A power transformer is lifted full of oil by four points on its long sides. Design one of them.

- Datum: the tank wall's outer face and the top face of the rim flange.
- The rim flange is 16 mm thick and reaches 80 mm out. Under it a rib 25 mm thick, also 80 mm deep, runs down to 150 mm below the datum. The lifting point joins their outer edges.
- The bolted cover ends 80 mm out and rises to 22 mm above the rim. It must lift off past the lifting point.
- It takes a 12 t shackle: pin 35 mm, jaw 51 mm, eyes 76 mm across. The pin lies along the tank.
- Load: 26 kN straight up.
- Outdoors, for decades.
- 160 a year.

The pull has to get from a shackle outside the cover into a rib that lies flush with it. A flat plate in the rib's own plane does this without a twist, so I cut the lug from 25 mm S355 plate, the rib's thickness. It also fits the 51 mm jaw.

The hole is 44 mm, which passes the 35 mm pin easily. Its centre is 138 mm from the wall, 58 mm beyond the cover's edge, so the shackle's 38 mm eye radius clears. The round head of 52 mm radius starts 86 mm out and leaves the cover 6 mm.

Beside the hole 30 mm remains on each side: 26,000 / (2 × 30 × 25) = 17 MPa. The root is 150 mm tall. There the offset bends it with 26,000 × 58 / (25 × 150² / 6) = 16 MPa. The lower edge slopes up towards the head, because the bending fades outward.

The model, in build123d:

```python
"""Lifting lug."""

from build123d import *

RIM_W = 80
LUG_T = 25
LUG_OUT = 138
LUG_R = 52
LUG_HOLE = 44
LUG_DROP = 150


def pierce(holes):
    """Round holes (x, y, diameter) in the sketch at hand."""
    for diameter in {h[2] for h in holes}:
        with Locations(*[h[:2] for h in holes if h[2] == diameter]):
            Circle(diameter / 2, mode=Mode.SUBTRACT)


def outline(points):
    """A sketch through points (x, y) or (x, y, corner radius)."""
    if sum(a[0] * b[1] - a[1] * b[0] for a, b in zip(points, [*points[1:], points[0]])) < 0:
        points = points[::-1]
    with BuildSketch() as sketch:
        Polygon(*[p[:2] for p in points], align=None)
        for radius in sorted({p[2] for p in points if len(p) > 2}):
            spots = [Vector(p[:2]) for p in points if p[2:] == (radius,)]
            fillet([v for v in sketch.vertices() if any((Vector(v) - s).length < 0.001 for s in spots)], radius)
    return sketch.sketch


outer = LUG_OUT + LUG_R
with BuildPart() as part:
    with BuildSketch():
        add(outline([(RIM_W, -LUG_DROP), (RIM_W + 8, -LUG_DROP), (outer, -LUG_R), (outer, 0), (RIM_W, 0)]))
        with Locations((LUG_OUT, 0)):
            Circle(LUG_R)
        pierce([(LUG_OUT, 0, LUG_HOLE)])
    extrude(amount=LUG_T)

result = part.part
```
